- Carries a robot's wrist and welding gun from the roll reducer. X runs along the roll axis from the reducer's face, Y sideways, Z up; mm.
- Reducer: face 150 across, spigot 80 × 4, eight M10 on a 128 circle.
- Wrist axis: X 771, along Y. Cover at Y −90: spigot 146, twelve M6 on 160, and a 6 mm locating pin on the same circle at X 731, Z −69.3. Seal 150 × 9 at Y −71 to −62. A 159 flange turns at Y −54 to −44, and with it the wrist's hub, 160 across, at Y −44 to 42.
- Gear case on Y 44: M6 at X/±Z 480/18, 510/38, 529/38.5, 598/38, 667.5/31; 10 mm sleeves at 529/−38.5 and 667.5/31. Its greased gears and their bearings reach in at X 494–679, within 31 of the axis.
- A 25 mm tube turns on the axis; its seal cup, 35.8 across, sits at X 478–490. It goes in through the nose, which a 37 × 7 sealing cap closes at X 679–686.
- M10 × 1 plugs on top: X 614, Y 20 for the gears' grease; X 448, Y 0 to check the dry tube.
- Lead clamps on top at X 365 and 562.
- Leads coil round X 40–300: at most 100 across.
- Peaks: 4,000 N m bending, 1,120 N m torsion.
- 600 a year.

A slim tube must grow into a wide ring and an open gear chamber, so I cast it. At 600 a year sand moulds with a core suit, in A356 tempered to T6.

The tube is 92 mm outside and 74 inside, within the 100 allowed. Its section modulus is 44,400 mm³, so the full 4,000 N m gives 90 MPa there. The torsion adds 13 MPa of shear, which makes 93 MPa together. Sand-cast A356 yields near 165 MPa in T6 but near 85 as cast, so it must not go out untempered. Yield answers for a single peak only. Hard starts and stops repeat it both ways, and under lasting reversals even T6 endures only about 60 MPa, so the tube as drawn can crack in time. It must become 98 mm outside and 60 inside as far as the grease wall, with the check plug's hole moved out and deepened to suit. That gives 79,400 mm³ and 52 MPa together, still within the 100 allowed. At the root it flares to a flange for the eight screws.

The ring round the wrist axis is about 184 mm across, which leaves metal outside the 160 circle. It is bored from both sides for cover, seal and turning flange.

The chamber opens on the flat at Y 44, where the gears go in. That opening weakens the neck, so the case is screwed all round it and its two sleeves carry shear.

A wall 22 mm thick keeps the grease from the dry tube. A drilled recess, 36 mm across and 14 deep, takes the seal cup with a 0.1 mm bond line. Raised pads on top carry the lead clamps.

CAD program (build123d, mm):

```python
"""Forearm. X is counted from the elbow here: the reducer's face, the brief's X 0, is at X 254."""

import math
from typing import NamedTuple
from build123d import *

FOREARM = 1025
WRIST_POINT = (FOREARM, 0)
CENTRE = (0, 0)
TURRET = Pos(0, 0, 0)
DRAFT, LEAD_IN = 1.5, 0.5
PITCH = {3: 0.5, 4: 0.7, 5: 0.8, 6: 1, 8: 1.25, 10: 1.5, 12: 1.75, 16: 2, 20: 2.5}
CLEAR = {3: 3.4, 4: 4.5, 5: 5.5, 6: 6.6, 8: 9, 10: 11, 12: 13.5, 16: 17.5, 20: 22}
COUNTERBORE = {4: 8, 5: 10, 6: 11, 8: 15, 10: 18, 12: 20, 16: 26}


def polar(r, angle, about=CENTRE):
    return about[0] + r * math.cos(math.radians(angle)), about[1] + r * math.sin(math.radians(angle))


def ring(d, count, first=0, about=CENTRE):
    return [polar(d / 2, first + 360 * k / count, about) for k in range(count)]


def grid(us, vs):
    return [(u, v) for u in us for v in vs]


def shifted(spots, by):
    return [(u + by[0], v + by[1]) for u, v in spots]


def point(face, at, spot=CENTRE):
    """A place at a level along the face's axis; the spot is (y, z) across X, (x, z) across Y, (x, y) across Z."""
    u, v = spot
    return Vector({"X": (at, u, v), "Y": (u, at, v), "Z": (u, v, at)}[face[-1]])


def sign(face):
    return -1 if face[0] == "-" else 1


def seat(face, at, spot=CENTRE, turn=0):
    """Stands a round piece on a face, with its z along the face's normal."""
    return Plane(point(face, at, spot), x_dir=(0, 1, 0) if face[-1] == "X" else (1, 0, 0), z_dir=point(face, sign(face))).location * Rot(0, 0, turn)


def outline(circles, inset=0):
    """The face inside a band drawn anticlockwise round circles (u, v, r); r < 0 is a hollow curve, 0 a sharp corner."""
    circles = [(Vector(u, v), r - inset) for u, v, r in circles]
    spans = []
    for (a, ra), (b, rb) in zip(circles, circles[1:] + circles[:1]):
        heading = math.degrees(math.atan2((b - a).Y, (b - a).X) + math.asin((ra - rb) / (b - a).length))
        out = Vector(polar(1, heading - 90))
        spans.append((a + out * ra, b + out * rb))
    edges = []
    for (start, end), (following, _) in zip(spans, spans[1:] + spans[:1]):
        edges.append(Edge.make_line(start, end))
        if (following - end).length > 1e-6:
            edges.append(Edge.make_tangent_arc(end, end - start, following))
    return Face(Wire(edges))


def panel(u0, u1, v0, v1, r=0):
    return outline([(u0 + r, v0 + r, r), (u1 - r, v0 + r, r), (u1 - r, v1 - r, r), (u0 + r, v1 - r, r)])


def disc(d, spot=CENTRE):
    return Face(Wire.make_circle(d / 2, Plane((*spot, 0))))


def polygon(corners):
    return Face(Wire.make_polygon(corners))


def both_sides(circles, across="u"):
    """Completes half an outline by its mirror image."""
    mirrored = [(-u, v, r) if across == "u" else (u, -v, r) for u, v, r in reversed(circles)]
    return circles + [c for c in mirrored if c not in circles]


def prism(axis, sketch, start, end, draft=0, edge=0):
    """A sketch extruded along an axis, with draft, and a radius on its far edge."""
    solid = Solid.extrude_taper(sketch, (0, 0, abs(end - start)), draft) if draft else Solid.extrude(sketch, (0, 0, abs(end - start)))
    if edge:
        solid = solid.fillet(edge, solid.faces().sort_by(Axis.Z)[-1].edges())
    if (end > start) == (axis == "Y"):
        solid = solid.mirror(Plane.XY)
    return solid.moved(Pos(point(axis, start)) * {"X": Plane.YZ, "Y": Plane.XZ, "Z": Plane.XY}[axis].location)


def parted(sketch, near, far, edge=0, parting=0):
    """Both halves of a cast feature that is drawn along Y from the parting."""
    return prism("Y", sketch, parting, near, DRAFT, edge).fuse(prism("Y", sketch, parting, far, DRAFT, edge))


def rod(axis, d, start, end, spot=CENTRE):
    return prism(axis, disc(d, spot), start, end)


def spun(axis, sketch, spot=CENTRE):
    """A half section (radius, level) revolved about an axis."""
    return Solid.revolve(Plane.XZ * sketch, 360, Axis.Z).moved(seat(axis, 0, spot))


def stepped(steps, start, way):
    """The corners (radius, z) along steps (diameter, end), with a lead-in on every outer corner; way is 1 outside, -1 in a bore."""
    corners = []
    for k, (d, end) in enumerate(steps):
        c = min(LEAD_IN, (end - start) / 4) if d else 0
        first, last = (max(0, min(c, way * (d - steps[j][0]) / 2)) if 0 <= j < len(steps) else c for j in (k - 1, k + 1))
        corners += [(d / 2 - way * first, start), (d / 2, start + c)] if first else [(d / 2, start)]
        corners += [(d / 2, end - c), (d / 2 - way * last, end)] if last else [(d / 2, end)]
        start = end
    return list(dict.fromkeys((round(r, 6), z) for r, z in corners))


class Turned(NamedTuple):
    """A round piece along z: where it starts, then its steps outside and inside as (diameter, end)."""
    start: float
    outside: list
    inside: list = None

    def section(self):
        inside = self.inside or [(0, self.outside[-1][1])]
        return Plane.XZ * polygon(stepped(self.outside, self.start, 1) + stepped(inside, self.start, -1)[::-1])

    def spans(self, d):
        """From where to where the steps of this diameter run."""
        return [(start, end) for steps in (self.outside, self.inside or []) for (_, start), (size, end) in zip([(0, self.start), *steps], steps) if size == d]


class Holes(NamedTuple):
    """Like holes in one face. kind: drill, tap (d is the thread), ream, or bore; sink: a counterbore's diameter and depth."""
    face: str
    at: float
    spots: list
    d: float
    depth: float
    kind: str = "drill"
    sink: tuple = (0, 0)
    through: bool = False
    fine: float = 0

    @property
    def pitch(self):
        return self.fine or PITCH[self.d]

    @property
    def core(self):
        """The drill that goes before a tap or reamer."""
        return round(self.d - (self.pitch if self.kind == "tap" else 0.2 if self.d <= 13 else 0.5) + 0.01, 1)

    @property
    def relief(self):
        """How much deeper that drill goes in a blind hole."""
        return 3 * self.pitch if self.kind == "tap" else 1

    def level(self, depth):
        return self.at - sign(self.face) * depth

    def seats(self, frame=TURRET, lift=0):
        return [frame * seat(self.face, self.level(self.sink[1] - lift), spot) for spot in self.spots]

    def solids(self):
        bores = [(self.d, self.depth), self.sink]
        if self.kind in ("tap", "ream") and not self.through:
            bores.append((self.core, self.depth + self.relief))
        rods = [[rod(self.face[1], d, self.at, self.level(depth), spot) for d, depth in bores if d] for spot in self.spots]
        if self.kind == "bore":
            for parts, place in zip(rods, self.seats(lift=-LEAD_IN)):
                parts.append(Solid.make_cone(self.d / 2, self.d / 2 + LEAD_IN, LEAD_IN).moved(place))
        return [parts[0].fuse(*parts[1:]) if parts[1:] else parts[0] for parts in rods]

    def threads(self):
        return [{"male": False, "d": self.d, "pitch": self.pitch, "from": list(point(self.face, self.at, s)), "to": list(point(self.face, self.level(self.depth), s))} for s in self.spots]


def passing(face, at, spots, screw, depth, sunk=0):
    return Holes(face, at, spots, CLEAR[screw], depth, sink=(COUNTERBORE[screw], sunk) if sunk else (0, 0), through=True)


def tapped(face, at, spots, screw, depth, through=False):
    return Holes(face, at, spots, screw, depth, "tap", through=through)


def bored(face, at, spots, d, depth):
    return Holes(face, at, spots, d, depth, "bore")


def pilot(face, at, spots, spigot, depth):
    """The H7 recess for an h6 spigot. Over 100 it is finished by an end mill and gauged, not bored"""
    return bored(face, at, spots, spigot, depth)


def grease_port(face, at, spots, wall):
    return Holes(face, at, spots, 10, wall, "tap", (16, 2), True, 1)


def drill(*groups):
    for holes in groups:
        add(holes.solids(), mode=Mode.SUBTRACT)


def cut(*solids):
    for solid in solids:
        add(solid, mode=Mode.SUBTRACT)


def pierced(sketch, *openings):
    """A flat sketch less round holes (diameter, spots) and other sketches."""
    faces = [f for o in openings for f in ([disc(o[0], s) for s in o[1]] if isinstance(o, tuple) else [o])]
    return sketch.cut(*faces).face()


PRESSURE_ANGLE, BACKLASH = 20, 0.04  # backlash in modules


def flank(module, teeth, steps=4, backlash=BACKLASH):
    """(radius, half the tooth's angle) from root to tip of an involute tooth."""
    r, alpha = module * teeth / 2, math.radians(PRESSURE_ANGLE)
    involute = lambda a: math.tan(a) - a
    radii = [r + module * (2.25 * k / steps - 1.25) for k in range(steps + 1)]
    return [(q, math.degrees((math.pi / 2 - backlash) / teeth + involute(alpha) - involute(math.acos(min(1, r * math.cos(alpha) / q))))) for q in radii]


class Teeth(NamedTuple):
    module: float
    count: int
    start: float
    end: float

    @property
    def tip(self):
        return self.module * (self.count + 2)

    def sketch(self, backlash=BACKLASH, grow=0):
        side = [(q + grow, h) for q, h in flank(self.module, self.count, 4, backlash)]
        flanks = [[Vector(polar(q, 360 * k / self.count + way * h)) for q, h in side[::-way]] for k in range(self.count) for way in (-1, 1)]
        return Face(Wire([e for a, b in zip(flanks, flanks[1:] + flanks[:1]) for e in (Edge.make_spline(a), Edge.make_line(a[-1], b[0]))]))

    def gaps(self):
        return prism("Z", pierced(disc(self.tip + 2), self.sketch(grow=-0.005)), self.start, self.end)

    @property
    def bore(self):
        """The hole that a sliding socket for these teeth is broached in."""
        return round(self.module * (self.count - 1.8), 1)

    def socket(self):
        root, *side = flank(self.module, self.count, 3, -BACKLASH)
        side = [(self.bore / 2 - 0.05, root[1]), *side[:-1], (side[-1][0] + 0.15, side[-1][1])]
        return polygon([polar(q, 360 * k / self.count + way * h) for k in range(self.count) for way in (-1, 1) for q, h in side[::-way]])


class Reducer(NamedTuple):
    """Along the joint's axis, each part as (diameter, from, to)."""
    case: list
    carrier: list
    hollow: list
    input: tuple
    case_holes: Holes
    carrier_holes: Holes
    case_ring: tuple  # O-ring: bore, level, the way its face looks
    carrier_ring: tuple
    end_plate: Turned = None  # where the case is the output
    port: Holes = None  # grease outlet in the case, beyond the discs
    seal_seat: tuple = None  # for a second seal, where no housing closes the end opposite the output


J4 = Reducer([(190, 190, 250), (222, 195, 213)], [(150, 193, 254), (80, 254, 258)], [(70.2, 193, 246), (75, 205.4, 211.6), (30, 246, 251), (40, 251, 258)], (70, 172, 245),
             passing("+Z", 213, ring(206, 12, 15), 8, 18), tapped("+Z", 254, ring(128, 8, 22.5), 10, 20), (155, 190, -1), (95, 254, 1),
             port=grease_port("+X", 95, [(0, 238)], 21))
J5 = Reducer([(135, 40, 96), (159, 44, 54)], [(104, 43, 104)], [(26, 43, 104), (32.4, 54.8, 80.2), (56, 100, 104)], (32, 55, 80),
             passing("+Z", 54, ring(147, 12, 15), 6, 10), tapped("+Z", 104, ring(88, 16, 11.25), 6, 12), (120, 40, -1), (70, 104, 1),
             Turned(40, [(106, 42.8), (25, 54.8)], [(21, 54.8)]))
STOCK = 3
TRAIN_TEETH = Teeth(1.5, 46, 0, 10)
TRAIN_STEP = TRAIN_TEETH.module * TRAIN_TEETH.count
J5_CROSS, J6_CROSS, IDLER = ((FOREARM - k * TRAIN_STEP, 0) for k in (3, 2, 1))
ROOT_X, ROOT_FLANGE, SIDE_Y, RING_Y, RING_R, NOSE_X = 254, 272, 44, (-90, -46), 92, 942
FOREARM_ROWS = [(262, -46, 46, 46), (350, -46, 46, 46), (440, -46, 46, 46), (530, -46, 46, 46), (620, -46, 45, 46), (700, -46, 43.5, 46), (770, -47, 43, 46),
                (830, -53, 43, 45), (875, -65, 41, 40), (912, -77, 40, 33), (NOSE_X - 2, -83, 40, 25)]  # x, near side, far side, half height
BULKHEAD, CHAMBER_END = (724, 746), 933  # the wall that keeps the grease at the mitres
CASE_CORNERS = [(783, -38.5), (J6_CROSS[0] + TRAIN_STEP / 2, 31)]
CHAMBER = both_sides([(738, -14, 19), (768, -26, 21), (850, -7, 40), (CASE_CORNERS[1][0], -CASE_CORNERS[1][1], 9), (NOSE_X - 8, -19, 8)], "v")
CHAMBER_WINDOW = both_sides([(BULKHEAD[1] + 9, -22, 9), (*J6_CROSS, 31), (CHAMBER_END - 7.5, -13, 7.5)], "v")
CHAMBER_WINDOW.insert(4, CHAMBER_WINDOW[1])
RING_OUTLINE = both_sides([(892, -18, 10), (920, -56, -26), (*WRIST_POINT, RING_R)], "v")
NECK_ROWS = [(790, -46, 8, 7), (840, -59, 20, 18), (885, -77, 28, 20), (932, RING_Y[0] - 1, 31, 8)]  # the blend into the ring: x, near side, half height, corner
ROOT_PILOT = pilot("-X", ROOT_X, [CENTRE], J4.carrier[1][0], 5)
ROOT_SCREWS, ROOT_NECK = passing("-X", ROOT_X, J4.carrier_holes.spots, 10, 24), 106
RING_BORES = [Holes("+Y", RING_Y[1], [WRIST_POINT], J5.case[1][0] + 4, 16), bored("+Y", -62, [WRIST_POINT], 150, 9), pilot("-Y", RING_Y[0], [WRIST_POINT], 146, 20)]  # flange, seal, cover
RING_THREADS = tapped("-Y", RING_Y[0], ring(160, 12, 15, WRIST_POINT), 6, 12)
COVER_DOWEL_ANGLE = 240
COVER_DOWEL = polar(80, COVER_DOWEL_ANGLE)
RING_DOWEL = Holes("-Y", RING_Y[0], shifted([COVER_DOWEL], WRIST_POINT), 6, 8, "ream")
CASE_THREADS = tapped("+Y", SIDE_Y, [(x, side * z) for x, z in ((734, 18), (764, 38), (852, 38), *CASE_CORNERS) for side in (-1, 1)], 6, 21)
CASE_DOWELS = bored("+Y", SIDE_Y, CASE_CORNERS, 10, 7)
CAP_SEAT = bored("+X", NOSE_X - 2, [CENTRE], 37, 8)
TUBE_WAY, CUP_RECESS = (Holes("+X", BULKHEAD[1], [CENTRE], d, depth) for d, depth in ((31, 24), (36, 14)))
FOREARM_PORTS = [grease_port("+Z", 47, [(868, 20)], 18)._replace(sink=(16, 5)), grease_port("+Z", 46, [(702, 0)], 11)]  # mitre chamber; check plug of the dry tube, opened with J4 at 180
LEAD_THREADS, SADDLE_THREADS = tapped("+Z", 59, grid([619], (-10, 10)), 8, 14), tapped("+Z", 62, grid((807, 825), [0]), 6, 12)  # anchors of the gun's leads


def forearm_section(x, near, far, high):
    """Two half ellipses that meet on the parting."""
    arcs = [Edge.make_bezier((x, 0, z), (x, y, z), (x, y, 0), weights=[1, math.sqrt(0.5), 1]) for y in (near, far) for z in (high, -high)]
    return Wire(arcs)


def neck_section(x, near, high, corner):
    lean = (-30 - near) * math.tan(math.radians(2))
    return seat("+X", x) * outline(both_sides([(near + corner, corner - high, corner), (-30, -high - lean, 0)], "v")).outer_wire()


def forearm_blank():
    with BuildPart() as part:
        add(Solid.make_loft([forearm_section(*row) for row in FOREARM_ROWS]))
        add(spun("X", polygon([(0, ROOT_X - 6), (76, ROOT_X - 6), (76, ROOT_FLANGE + 1), (52, ROOT_FLANGE + 4), (43, ROOT_FLANGE + 20), (0, ROOT_FLANGE + 20)])))
        cut(prism("Z", polygon([(ROOT_X - 5, 0), (ROOT_X - 2.5, 90), (ROOT_X - 15, 90), (ROOT_X - 15, -90), (ROOT_X - 2.5, -90)]), -90, 90))  # draft of the end
        add(prism("Y", outline(CHAMBER), 0, SIDE_Y + STOCK, DRAFT))
        add(prism("Y", outline(CHAMBER), 0, -12, 20, 3))
        add(prism("Y", outline(RING_OUTLINE), RING_Y[1], RING_Y[0] - 2, DRAFT, 4).cut(rod("X", 300, 800, NECK_ROWS[-1][0] - 2)))
        add(Solid.make_loft([neck_section(*row) for row in NECK_ROWS]))
        add(parted(outline([(790, 20, 4), (842, 20, 4), (829, 59, 5), (803, 59, 5)]), -16, 16, 3))  # boss of the lead saddle
        add(parted(outline([(590, 24, 4), (690, 24, 4), (626, 56, 5), (612, 56, 5)]), -20, 20, 3))  # pad for the clamp of the gun's leads
    return part.part


def forearm_core():
    with BuildPart() as part:
        add(spun("X", polygon([(0, ROOT_X - 50), (37, ROOT_X - 50), (37, BULKHEAD[0] - 6), (31, BULKHEAD[0]), (14, BULKHEAD[0]), (14, BULKHEAD[1]), (33, BULKHEAD[1]),
                               (37, BULKHEAD[1] + 4), (37, 818), (33, 868), (22, 913), (21.5, CHAMBER_END), (0, CHAMBER_END)])))
        add(prism("Y", outline(CHAMBER_WINDOW, 2), 0, SIDE_Y + 30))
        add(prism("Y", panel(886, 928, -11, 11, 9), 1, -48, 2, 5))
    return part.part


with BuildPart() as part:
    add(forearm_blank())
    cut(forearm_core())
    cut(rod("X", 200, ROOT_X - 10, ROOT_X), prism("Y", panel(700, 960, -60, 60), SIDE_Y, SIDE_Y + 10), prism("Y", outline(CHAMBER_WINDOW), 0, SIDE_Y))
    cut(prism("Y", panel(870, 1130, -100, 100), RING_Y[0] - 10, RING_Y[0]))
    cut(*(rod("Z", 90, pad.at, pad.at + 10, pad.spots[0]) for pad in (LEAD_THREADS, SADDLE_THREADS)), rod("X", 40, CAP_SEAT.at, NOSE_X + 1))
    cut(prism("X", pierced(disc(160), disc(ROOT_NECK)), ROOT_FLANGE, ROOT_FLANGE + 8))
    drill(TUBE_WAY, CUP_RECESS, ROOT_PILOT, ROOT_SCREWS, *RING_BORES, RING_THREADS, RING_DOWEL, CASE_THREADS, CASE_DOWELS, CAP_SEAT, *FOREARM_PORTS, LEAD_THREADS, SADDLE_THREADS)

result = part.part
```
